This plate closes the far end of a linear actuator's rail and supports the tail of its 15 mm screw. 800 are needed a year.

Datum: rail end x = 0, outward negative; centre y = 0; machine bed z = 0 (mm).

- Screw axis at z 30. Its bearing, 10 × 26 × 8, lies from x −3 to −11 and must float at least 1 either way. The shaft ends at −13.5.
- Rail: tapped M5 at y ±33, z 10; two 4 mm pins at y ±12, z 6, standing out 5. The screw must be able to centre the plate before it is tightened.
- Cover: rests at z 56, two M4 screws at x −7, y ±10.5.
- Sensor track: against y ±39, one M3 screw at x −6, z 25.
- The slider may run against the inner face with a peak of 2,300 N at z 30, through a ring 28 across with a 17 bore.
- Nothing may touch the bed.

The overrun load is the one that counts. About the plate's lower edge at z 1, two M5 screws 9 mm higher each take 2,300 × 29 / (2 × 9) = 3,700 N, below the 6,400 N to which an M5 is tightened. Aluminium 6061-T6 is enough, and it mills quickly from both faces.

The plate is 14 thick, so the shaft's end stays 0.5 inside. The 26 mm seat is bored from outside and stops at a lip 1.5 thick. That leaves 1.5 between lip and bearing, so the bearing floats, and it can be fitted last. The lip's 20 mm bore clears the screw by 2.5 all round.

Pin holes are 4.4 across, which gives 0.4 of play for centring; the M5 screws have 5.5 holes. Their heads sit in notches 5 deep at the lower corners, flush with the outer face. The underside is at z 1, clear of the bed. Further M3 and M4 holes in the sides and outer face are free for accessories.

CAD program (CadQuery, mm):

```python
"""Far plate. Carries the floating bearing; x = 0 lies on the rail's end."""

import cadquery as cq

PITCH = {3: 0.5, 4: 0.7, 5: 0.8, 6: 1.0}
CLEAR = {3: 3.4, 4: 4.5, 5: 5.5}  # clearance holes
LEAD_IN = 0.5
PLATE_SCREW = (33, 10)
DOWEL = (12, 6)
DOWEL_D = 4
DOWEL_HOLE = 6
DOWEL_PLAY = 0.4
AXIS_Z = 30
SIDE_TAP = 6  # all M3 accessory holes
END_W, END_Z, END_TOP_CHAMFER, END_FOOT_CHAMFER = 78, (1, 56), 1, 3  # cover and screw heads stay under the slider's top
PLATE_T = 14
TAIL_BEARING = (10, 26, 8)  # 6000
PLATE_LIP, PLATE_BORE = 1.5, 20
PLATE_NOTCH, PLATE_NOTCH_DEPTH, PLATE_NOTCH_R = (27.5, 16), 5, 5
PLATE_RING, PLATE_RING_DEPTH = (30, 38), 0.5
PLATE_FACE_HOLES, FACE_TAP = (24, 26), 8
SENSOR_Z, PLATE_SIDE_X, PLATE_SIDE_STEP = 25, -6, 9
COVER_HOLES = 21
SIDES = (1, -1)


def at(point, normal):
    """The place of a hole's mouth or a screw's head."""
    return cq.Plane(origin=point, normal=normal).location


def across(x):
    """The sketch plane across the axis at x, in y and z."""
    return cq.Workplane("YZ", origin=(x, 0, 0))


def both_sides(half):
    return half + [(-y, z) for y, z in reversed(half)]


def drill_depth(size, thread):
    return thread + 2.5 * PITCH[size]


def tapped_hole(size, thread):
    """A blind tapped hole below the origin, with the tap drill's run-on."""
    drill = cq.Workplane("XY").circle((size - PITCH[size]) / 2).extrude(-drill_depth(size, thread))
    return cq.Workplane("XY").circle(size / 2).extrude(-thread).union(drill)


def bored_hole(d, depth, lead_in=LEAD_IN):
    """A flat-bottomed hole below the origin, with its lead-in."""
    return (
        cq.Workplane("XZ")
        .polyline([(0, 0), (0, -depth), (d / 2, -depth), (d / 2, -lead_in), (d / 2 + lead_in, 0)])
        .close()
        .revolve(360, (0, 0, 0), (0, 1, 0))
    )


def cut_at(body, hole, places):
    """Cuts the hole into the body at each place."""
    for place in places:
        body = body.cut(cq.Workplane(obj=hole.val().moved(place)))
    return body


END_OUTLINE = both_sides([(END_W / 2 - END_FOOT_CHAMFER, END_Z[0]), (END_W / 2, END_Z[0] + END_FOOT_CHAMFER),
                          (END_W / 2, END_Z[1] - END_TOP_CHAMFER), (END_W / 2 - END_TOP_CHAMFER, END_Z[1])])
PLATE_SIDE_HOLES = [(PLATE_SIDE_X, SENSOR_Z + k * PLATE_SIDE_STEP) for k in (-1, 0, 1)]

plate = (
    across(0)
    .polyline(END_OUTLINE)
    .close()
    .pushPoints([(0, AXIS_Z)])
    .circle(PLATE_BORE / 2)
    .pushPoints([(s * PLATE_SCREW[0], PLATE_SCREW[1]) for s in SIDES])
    .circle(CLEAR[5] / 2)
    .extrude(-PLATE_T)
)

notches = (
    across(-PLATE_T)
    .pushPoints([(s * END_W / 2, 0) for s in SIDES])
    .rect(END_W - 2 * PLATE_NOTCH[0], 2 * PLATE_NOTCH[1])
    .extrude(PLATE_NOTCH_DEPTH)
    .edges("|X")
    .fillet(PLATE_NOTCH_R)
)
ring = (
    across(0)
    .pushPoints([(0, AXIS_Z)])
    .circle(PLATE_RING[1] / 2)
    .circle(PLATE_RING[0] / 2)
    .extrude(-PLATE_RING_DEPTH)
)
plate = plate.cut(notches).cut(ring)

plate = cut_at(plate, bored_hole(TAIL_BEARING[1], PLATE_T - PLATE_LIP),
               [at((-PLATE_T, 0, AXIS_Z), (-1, 0, 0))])
plate = cut_at(plate, bored_hole(DOWEL_D + DOWEL_PLAY, DOWEL_HOLE),
               [at((0, s * DOWEL[0], DOWEL[1]), (1, 0, 0)) for s in SIDES])
plate = cut_at(plate, tapped_hole(4, FACE_TAP),
               [at((-PLATE_T, s * PLATE_FACE_HOLES[0], PLATE_FACE_HOLES[1]), (-1, 0, 0)) for s in SIDES]
               + [at((-PLATE_T / 2, s * COVER_HOLES / 2, END_Z[1]), (0, 0, 1)) for s in SIDES])
plate = cut_at(plate, tapped_hole(3, SIDE_TAP),
               [at((x, s * END_W / 2, z), (0, s, 0)) for x, z in PLATE_SIDE_HOLES for s in SIDES])

result = plate
```
